The pivot screw of a swivelling screen arm lies at the bottom of a round well, which needs a removable closure that ends flush with the arm's sloping top and keeps tobacco dust out. Heights count from the arm's underside: the screw's head, 13 mm in diameter, reaches 51.7 mm; the well is 25 mm in diameter up to 50 mm, widens to 25.9 mm at 51.5 mm, and steps there to 26.5 mm; the top surface crosses the well's axis at 63.5 mm and rises at 41.2°. A 4 mm hole from the arm's rear side enters the well at 45.5 mm, so that a pin can push the closure out when the screw has to be reset; it bears no load but a hand's touch, at 10 to 35 °C, and 20 are needed a year.

The closure must stay in by itself, come out without damage and keep its slope in line with the arm. I make it a plug of acetal, turned from bar and then cut off at 41.2°; a mould would not pay for 20 a year.

An O-ring, 21.5 × 2 mm, holds it by friction and seals the gap round it. The groove's floor is 21.7 mm in diameter, which leaves 1.65 mm to the wall of the well and squeezes the ring by about 17 %. On the plug the ring measures 25.7 mm, so it enters the 25.9 mm taper freely and is pressed in from there.

The body is 24.8 mm in diameter. Above it a 26.3 mm head rests on the well's step, which fixes the height and so keeps the top flush. The head has 0.1 mm of room all round, a narrow seam that still lets acetal grow with warmth.

The foot ends at 45.5 mm, level with the middle of the side hole, so a thin pin gets under its rim. But the hole lies below the ring, and its lower half, 2 mm high, stays open: the plug alone would let dust into the well there. So I close the hole with a push-in plastic stopper for 4 mm. Its ribbed shank grips the bore and is at most 7 mm long, so that it ends within the 7.5 mm wall; its head stays outside the arm, and by it the stopper is pulled out to let the pin in. A 14 mm blind bore from below makes room for the screw's head. The O-ring and the stopper are bought, one of each for every plug; the model below is the plug alone.

The part in OpenSCAD (millimetres):

```openscad
// Arm plug. The O-ring in its groove and the stopper in the arm's side hole are bought.

$fn = 96;

SCREEN_ARM_W = 40;
SCREEN_REACH = 159;
SCREEN_RISE = 158;
KNUCKLE_H = 46;
ARM_WELL = 25;
ARM_WELL_TOP = 76;
ARM_CREST = 28;
ARM_RIDGE = atan2(SCREEN_RISE + SCREEN_ARM_W / 2 - KNUCKLE_H, SCREEN_REACH - ARM_CREST + SCREEN_ARM_W / 2);
ARM_PLUG = ARM_WELL - 0.2;
ARM_PLUG_ZS = [45.5, KNUCKLE_H + SCREEN_ARM_W / 2 * tan(ARM_RIDGE)];
PLUG_GROOVE = 21.7;
PLUG_GROOVE_ZS = [47.5, 50];
PLUG_ROOM = 14;
PLUG_ROOM_TOP = 53.5;
WELL_LEAD_IN_ZS = [50, 51.5];
PLUG_HEAD = 26.3;

// Revolves [diameter, z] points about the z axis.
module turned(points) {
    rotate_extrude()
        polygon([for (p = points) [p[0] / 2, p[1]]]);
}

module cap() {
    foot = ARM_PLUG_ZS[0];
    middle = ARM_PLUG_ZS[1];
    low = PLUG_GROOVE_ZS[0];
    high = PLUG_GROOVE_ZS[1];
    ledge = WELL_LEAD_IN_ZS[1];

    difference() {
        turned([
            [0, PLUG_ROOM_TOP + PLUG_ROOM / 2 / tan(70)],
            [PLUG_ROOM, PLUG_ROOM_TOP],
            [PLUG_ROOM, foot],
            [ARM_PLUG, foot],
            [ARM_PLUG, low],
            [PLUG_GROOVE, low],
            [PLUG_GROOVE, high],
            [ARM_PLUG, high],
            [ARM_PLUG, ledge],
            [PLUG_HEAD, ledge],
            [PLUG_HEAD, ARM_WELL_TOP],
            [0, ARM_WELL_TOP]
        ]);

        // Everything above the slope of the arm's ridge
        translate([0, 0, middle])
            rotate([0, -ARM_RIDGE, 0])
                translate([-PLUG_HEAD, -PLUG_HEAD, 0])
                    cube(2 * PLUG_HEAD);
    }
}

cap();
```
